Rotor shaft of a servo motor, 3,000 a year. Positions are in mm behind the mounting flange's face.

- Drive end: plain, 32 k6, from -60 to 0, with an M10 centre hole to DIN 332-D.
- Lip seal for 40 h11: 1.5 to 8.5.
- Ball bearing, 40 mm bore: 13 to 36, held both ways.
- Rotor core, 50 mm bore: 46 to 268, shrunk on from the rear. A tab in its bore, 4.8 mm wide and 2 mm high, must be driven over the 210 mm from 52 to 262.
- Ball bearing, 30 mm bore: 277 to 296, held both ways.
- Encoder hub, 12 mm bore: 306 to 336, clamped by a washer and an M10 x 1 nut, 7 mm together.
- Loads: 2,500 N across the shaft at -30, 300 N along it, 230 N m peak, 2,000 rpm.

Everything slides on from one end or the other, so the diameters fall both ways from a 56 mm collar at 42 to 46 mm, which stops the core.

The worst section is the root of the 32 mm end. Bending is 2,500 x 30 / 3,217 = 23 MPa and torsion 36 MPa, together 66 MPa. Plain C45 is ample. It is turned from bar, hardened under the seal and ground on its seats.

The seal's track is 39.9 mm, inside h11, so the front bearing passes over it without scraping it. Grooves for retaining rings hold both bearings against their shoulders.

The core's seat is 50.06 mm, for the shrink fit. Its keyway is 5 mm wide, 2.5 mm deep and open at the rear, where the core comes on. At peak torque the tab's flank sees at most 9,600 N over 400 mm², or 24 MPa.

A relief groove ends the encoder nut's thread.

The model, in build123d:

```python
"""Shaft."""

import math
from build123d import *

CORE_DRAFT = 3
TAP_DRILL = {3: 2.5, 4: 3.3, 5: 4.2, 6: 5, 8: 6.8, 10: 8.5}
SHAFT_D, SHAFT_L, SHAFT_ROOT_R = 32.01, 60, 1
CENTRE_M, CENTRE_CONE_D, CENTRE_TAP, CENTRE_DRILLED = 10, 14.9, 24, 30
SEAL_TRACK_D = 39.9
FRONT_BEARING, FRONT_BEARING_Z = (40, 90, 23), 13  # 6308, located
REAR_BEARING, REAR_BEARING_Z = (30, 72, 19), 277  # 6306, floating
BEARING_GRIP = 0.012
FRONT_CLIP, REAR_CLIP = (37.5, 45.5, 1.75, 6, 2.5), (28.6, 35, 1.5, 5, 2)  # groove, outside, thickness, lug, hole, to DIN 471
CLIP_PLAY = 0.1
FRONT_ABUTMENT_D, REAR_ABUTMENT_D, COLLAR_D, COLLAR_Z, CORE_SEAT_D = 49, 37, 56, 42, 50
ENCODER_SEAT_D = 12
ENCODER_Z = 306
NUT_M = 10
SHAFT_END = 345
STACK_Z = 52
STACK_L = 210
CORE_GRIP = 0.06
KEYWAY_W = 5
KEYWAY_DEPTH = 2.5
END_PLATE_T = 6
HUB_L = 30
STACK_END = STACK_Z + STACK_L
RETAINER_Z = FRONT_BEARING_Z + FRONT_BEARING[2]
SPRING_Z = REAR_BEARING_Z + REAR_BEARING[2]


def lean(height, angle=CORE_DRAFT):
    return height * math.tan(math.radians(angle))


def rounded_outline(points):
    """A face from (x, y) or (x, y, corner radius)."""
    with BuildSketch() as outline:
        with BuildLine():
            FilletPolyline(*[p[:2] for p in points], radius=[p[2] if len(p) == 3 else 0 for p in points], close=True)
        make_face()
    return outline.sketch


def half_section(points):
    """The face to revolve about z, from (radius, z) or (radius, z, corner radius)."""
    return Plane.XZ * rounded_outline(points)


def tapped_hole(size, tapped, drilled, flat=False):
    """A blind thread below z = 0, with the tap drill's hole and point under it."""
    r = TAP_DRILL[size] / 2
    with BuildPart() as hole:
        revolve(half_section([(0, 0), (size / 2, 0), (size / 2, -tapped), (r, -tapped), (r, -drilled), (0, -drilled - (0 if flat else lean(r, 20)))]), Axis.Z)
    return hole.part


def facing_front(z):
    return Plane((0, 0, z), x_dir=(1, 0, 0), z_dir=(0, 0, -1))


CORE_Z, CORE_END = STACK_Z - END_PLATE_T, STACK_END + END_PLATE_T
NUT_Z = ENCODER_Z + HUB_L
FRONT_JOURNAL_D, REAR_JOURNAL_D, ENCODER_JOURNAL_D = FRONT_BEARING[0] + BEARING_GRIP, REAR_BEARING[0] + BEARING_GRIP, ENCODER_SEAT_D - 0.02
SHAFT_STEPS = [  # diameter, end, chamfer at the step's free edge
    (SHAFT_D, 0, 1.5), (SEAL_TRACK_D, FRONT_BEARING_Z, 1), (FRONT_JOURNAL_D, RETAINER_Z, 0.5), (FRONT_ABUTMENT_D, COLLAR_Z, 0.5), (COLLAR_D, CORE_Z, 0.5), (CORE_SEAT_D + CORE_GRIP, CORE_END + 2, 1),
    (REAR_ABUTMENT_D, REAR_BEARING_Z, 0.5), (REAR_JOURNAL_D, ENCODER_Z, 1), (ENCODER_JOURNAL_D, NUT_Z - 2, 0.5), (NUT_M, SHAFT_END, 0.7)]
SHAFT_GROOVES = [  # diameter, from, to: two retaining rings and the thread's relief
    (FRONT_CLIP[0], FRONT_BEARING_Z - FRONT_CLIP[2] - CLIP_PLAY, FRONT_BEARING_Z), (REAR_CLIP[0], SPRING_Z, SPRING_Z + REAR_CLIP[2] + CLIP_PLAY), (8.4, NUT_Z - 2, NUT_Z)]
REAR_CENTRE_D = 4
KEYWAY_Z = (STACK_Z - KEYWAY_W / 2, CORE_END + 2 + KEYWAY_W)  # open at the rear


def shaft_section():
    """The outline from the drive end to the rear; each step is chamfered on the side away from the collar, and the drive end's root is rounded."""
    points, start = [], -SHAFT_L
    for d, end, c in SHAFT_STEPS:
        r = d / 2
        if end > CORE_Z:
            points += [(r, start), (r, end - c), (r - c, end)]
        else:
            face = [] if points and points[-1][0] > r - c else [(r - c, start)]
            points += [*face, (r, start + c), (r, end, SHAFT_ROOT_R) if d == SHAFT_D else (r, end)]
        start = end
    return points


cone = (CENTRE_CONE_D - CENTRE_M) / 2 / math.tan(math.radians(30))
with BuildPart() as shaft:
    revolve(half_section([(0, -SHAFT_L), *shaft_section(), (0, SHAFT_END)]), Axis.Z)
    for d, a, b in SHAFT_GROOVES:
        revolve(half_section([(d / 2, a), (COLLAR_D, a), (COLLAR_D, b), (d / 2, b)]), Axis.Z, mode=Mode.SUBTRACT)
    with BuildSketch(Plane((0, CORE_SEAT_D / 2 - KEYWAY_DEPTH, sum(KEYWAY_Z) / 2), x_dir=(0, 0, 1), z_dir=(0, 1, 0))):
        SlotOverall(KEYWAY_Z[1] - KEYWAY_Z[0], KEYWAY_W)
    extrude(amount=2 * KEYWAY_DEPTH, mode=Mode.SUBTRACT)
    with Locations(facing_front(-SHAFT_L)):
        add(tapped_hole(CENTRE_M, CENTRE_TAP, CENTRE_DRILLED), mode=Mode.SUBTRACT)
        CounterSinkHole(CENTRE_M / 2, CENTRE_CONE_D / 2, cone, 60)
    revolve(half_section([(0, SHAFT_END), (REAR_CENTRE_D / 2, SHAFT_END), (0, SHAFT_END - lean(REAR_CENTRE_D / 2, 60))]), Axis.Z, mode=Mode.SUBTRACT)

result = shaft.part
```
